A servo's case needs a rear cover that also gives the robot's bracket its second pivot. Measure from the case middle, with z = 0 at the seam and x toward the cable end.

Requirements:
- Seam outline 40.5 x 20.2 mm, rear face at z -10.8.
- Pivot at x 10.25, 6 mm across and 5 long, loaded with up to 59 N at its tip. It takes a 3 mm tapping screw in a hole 6.5 mm deep.
- The case above is 37.9 x 17.6 mm inside, with a screw post in each corner that reaches in to x ±15.9 and y ±5.8; locate the cover in it.
- Four 2 mm thread-forming screws arrive from above at x ±17.9, y ±7.8, with tips at z -7.1, and clamp the case.
- A circuit board, edges at y ±8.6, rests at z 3.1 between x 1 and 15.6.
- The motor, 17 mm across and at x -9.3, reaches z -9.2.
- A soft cable grommet, neck 6.2 x 3.2 mm, leaves the cable end at y 0 and must be held firmly.
- 100,000 a year.

Glass-filled polyamide takes formed threads and a loaded pivot, so the cover needs no inserts. It is moulded as one piece, parted at the seam.

The pivot is hollow at its root: 59 N x 5 mm on a section 6 mm outside and 2.5 inside gives about 14 MPa. The weak section is the floor round it: 295 N mm / (2π x 3 mm) bends it with 16 N mm per mm. In a 1.3 mm floor that is 56 MPa, and the sharp corner at the pivot's root about doubles it, to the 110 MPa that the plastic bears when damp, which leaves no margin. So the floor is thickened inward to 2 mm from x 1.7, where it runs into the first ribs under the board, to the cable end. This brings the corner down to about 47 MPa. The pivot continues 0.8 mm inside the thicker floor, which leaves 1.3 mm of plastic above the screw hole.

Under the motor, which ends at x -0.8, the floor is 1.3 mm thick and clears it by 0.3 mm. Pilot holes taper from 1.8 to 1.6 mm and go 9.2 mm deep, so the screws bite over about 7 mm without touching bottom.

Six lugs enter the case with 0.06 mm of play at the walls, and those near the ends with as much at the screw posts. Four of the six rise 3.1 mm and carry the board. The notch for the grommet is 2.8 mm deep against a 3.2 mm neck, so closing the case squeezes it by 0.4 mm.

The part in FreeCAD (millimetres):

```python
"""Bottom cover. Its origin lies in its own seam."""

import math
import FreeCAD as App
import Part
from FreeCAD import Vector

LENGTH, WIDTH = 40.5, 20.2
MIDDLE_H = 17.5
BOTTOM_H = 10.8
CORNER, CORNER_R, RIM_CHAMFER, RIM_CHAMFER_H = 0.9, 1, 0.7, 1.1
DRAFT = 0.6
OUTPUT_X = LENGTH / 2 - 10
SCREW_X, SCREW_Y = 17.9, 7.8
PIVOT_D, PIVOT_H = 6, 5
WITNESS_X, WITNESS_L, WITNESS_H, WITNESS_PROUD = 5.6, 10.2, 5.4, 0.08
WALL = 1.3
PIVOT_FLOOR = 2  # thickness of the floor round the pivot, which bends under the pivot's load
FIT, LEAD_IN = 0.06, 0.3  # play a side at seams, and the chamfer of seats
LUG_L, LUG_T, LUG_H, LUG_R = 1.2, 1, 1.2, 0.45
ROOM_R, ROOT_R = 0.6, 0.3  # upright inside corners, and the edge where walls and posts meet the thin floor
POST_R = 2
SCREW_PILOT = 1.7
HORN_PILOT = 2.5
PIVOT_DEPTH = 6.5
GAP = 0.3
BOARD_Z = -14.4  # from the case's upper seam, which lies MIDDLE_H above this cover's
BOARD_REST_X = 1.7
RELIEF_NECK = (6.2, 3.2)
RELIEF_NOTCH = 2.8  # less than the neck, so that closing the case grips the relief
SCREW_SPOTS = [(sx * SCREW_X, sy * SCREW_Y) for sx in (-1, 1) for sy in (-1, 1)]
LUG_X, LUG_Y = SCREW_X - POST_R - FIT - LUG_L / 2, WIDTH / 2 - WALL - FIT - LUG_T / 2
BOARD_LUGS = [(x, s * LUG_Y) for x in (BOARD_REST_X, LUG_X) for s in (-1, 1)]
MOTOR_LUGS = [(-LUG_X, s * LUG_Y) for s in (-1, 1)]
SLOPE = math.tan(math.radians(DRAFT))


def rectangle(x, y, length, width, radius=0):
    """The corners (x, y, radius) of a rectangle centred on x, y."""
    a, b = length / 2, width / 2
    return [(x + a, y - b, radius), (x + a, y + b, radius), (x - a, y + b, radius), (x - a, y - b, radius)]


def section(corners, z, inset=0):
    """The wire at level z round counterclockwise corners (x, y, radius), moved inward by the inset."""
    points = [Vector(x, y, z) for x, y, _ in corners]
    bends = []
    for i, (_, _, radius) in enumerate(corners):
        before = (points[i] - points[i - 1]).normalize()
        after = (points[(i + 1) % len(points)] - points[i]).normalize()
        turn = math.atan2(before.x * after.y - before.y * after.x, before.dot(after))
        side = math.copysign(1, turn)
        bisector = (after - before).normalize()
        corner = points[i] + bisector * (side * inset / math.cos(turn / 2))
        r = radius - side * inset if radius else 0
        reach = r * math.tan(abs(turn) / 2)
        middle = corner + bisector * (r / math.cos(turn / 2) - r)
        bends.append((corner - before * reach, middle, corner + after * reach, r))
    edges = []
    for i, (start, middle, end, r) in enumerate(bends):
        if r:
            edges.append(Part.Arc(start, middle, end).toShape())
        edges.append(Part.LineSegment(end, bends[(i + 1) % len(bends)][0]).toShape())
    return Part.Wire(edges)


def drafted(corners, z, height, angle=DRAFT):
    """A plan extruded along Z from level z, narrowing by the draft angle as it goes."""
    inset = abs(height) * math.tan(math.radians(angle))
    return Part.makeLoft([section(corners, z), section(corners, z + height, inset)], True, True)


def case_outline():
    """The plan of the case at a seam."""
    a, b = LENGTH / 2, WIDTH / 2
    points = [
        (a, CORNER - b), (a, b - CORNER), (a - CORNER, b), (CORNER - a, b),
        (-a, b - CORNER), (-a, CORNER - b), (CORNER - a, -b), (a - CORNER, -b),
    ]
    return [(x, y, CORNER_R) for x, y in points]


def case_room(wall, post=POST_R, corner=ROOM_R):
    """The plan of the room inside the walls and the four screw posts."""
    a, b = LENGTH / 2 - wall, WIDTH / 2 - wall
    px, py = SCREW_X - post, SCREW_Y - post
    return [
        (a, -py, corner), (a, py, corner), (px, py, post), (px, b, corner),
        (-px, b, corner), (-px, py, post), (-a, py, corner), (-a, -py, corner),
        (-px, -py, post), (-px, -b, corner), (px, -b, corner), (px, -py, post),
    ]


def hollow(corners, depth, angle=DRAFT):
    """The room that a core leaves: drafted, and rounded where its walls meet its floor."""
    room = drafted(corners, 0, depth, angle)
    return room.makeFillet(ROOT_R, [e for e in room.Edges if abs(e.CenterOfMass.z - depth) < 0.01])


def relief_notch():
    """The notch in the bottom cover's rim that takes the neck of the strain relief."""
    return drafted(rectangle(LENGTH / 2, 0, 4 * WALL, RELIEF_NECK[0] + FIT), 0, -RELIEF_NOTCH)


def mouth(x, y, z, diameter, way, size=LEAD_IN):
    """The lead-in of a hole that opens at level z, upward (way 1) or downward (-1)."""
    return Part.makeCone(diameter / 2 + size, diameter / 2 - size / 2, 1.5 * size, Vector(x, y, z), Vector(0, 0, -way))


floor, board, pilot = WALL - BOTTOM_H, BOARD_Z + MIDDLE_H, BOTTOM_H - WALL - GAP

wall_h = BOTTOM_H - RIM_CHAMFER_H
cover = Part.makeLoft([
    section(case_outline(), 0),
    section(case_outline(), -wall_h, wall_h * SLOPE),
    section(case_outline(), -BOTTOM_H, BOTTOM_H * SLOPE + RIM_CHAMFER),
], True, True)

# pivot for a bracket's idler disc
tip = -BOTTOM_H - PIVOT_H
pivot = Part.makeCone(PIVOT_D / 2 - PIVOT_H * SLOPE, PIVOT_D / 2, PIVOT_H, Vector(OUTPUT_X, 0, tip))
pivot = pivot.makeFillet(0.4, [e for e in pivot.Edges if abs(e.CenterOfMass.z - tip) < 0.01])

# witness of the mould insert for a side cable exit
witness = drafted(
    rectangle(WITNESS_X, WIDTH / 2 + WITNESS_PROUD - WALL / 4, WITNESS_L, WALL / 2), 0, -WITNESS_H)

cover = cover.multiFuse([pivot, witness]).removeSplitter()
cover = cover.cut(hollow(case_room(WALL), floor))

inside = [
    # thicker floor round the pivot, from the first board ribs to the cable end
    Part.makeBox(LENGTH / 2 - WALL - BOARD_REST_X, WIDTH - 2 * WALL, PIVOT_FLOOR - WALL,
                 Vector(BOARD_REST_X, WALL - WIDTH / 2, floor)),
    # the pivot goes on inside, for the length of its screw
    Part.makeCylinder(PIVOT_D / 2 - GAP, PIVOT_DEPTH - PIVOT_H, Vector(OUTPUT_X, 0, floor)),
]

# Ribs that end in lugs: these locate the cover in the middle case, and four of them carry the board
for x, y in BOARD_LUGS + MOTOR_LUGS:
    rib = rectangle(x, y + math.copysign(GAP / 2, y), LUG_L + 2 * GAP, LUG_T + 2 * GAP)
    inside.append(drafted(rib, floor, -floor))
for spots, height in ((BOARD_LUGS, board), (MOTOR_LUGS, LUG_H)):
    for x, y in spots:
        inside.append(drafted(rectangle(x, y, LUG_L, LUG_T, LUG_R), 0, height, 1))
cover = cover.multiFuse(inside).removeSplitter()

# Notch of the strain relief, pilot holes of the case screws and of the idler's screw
cover = cover.cut(relief_notch())
for x, y in SCREW_SPOTS:
    cover = cover.cut(Part.makeCone(
        (SCREW_PILOT - pilot * SLOPE) / 2, (SCREW_PILOT + pilot * SLOPE) / 2, pilot, Vector(x, y, -pilot)))
    cover = cover.cut(mouth(x, y, 0, SCREW_PILOT, 1))
cover = cover.cut(Part.makeCylinder(HORN_PILOT / 2, PIVOT_DEPTH, Vector(OUTPUT_X, 0, tip)))
cover = cover.cut(mouth(OUTPUT_X, 0, tip, HORN_PILOT, -1))

result = cover.removeSplitter()
Part.show(result)
```
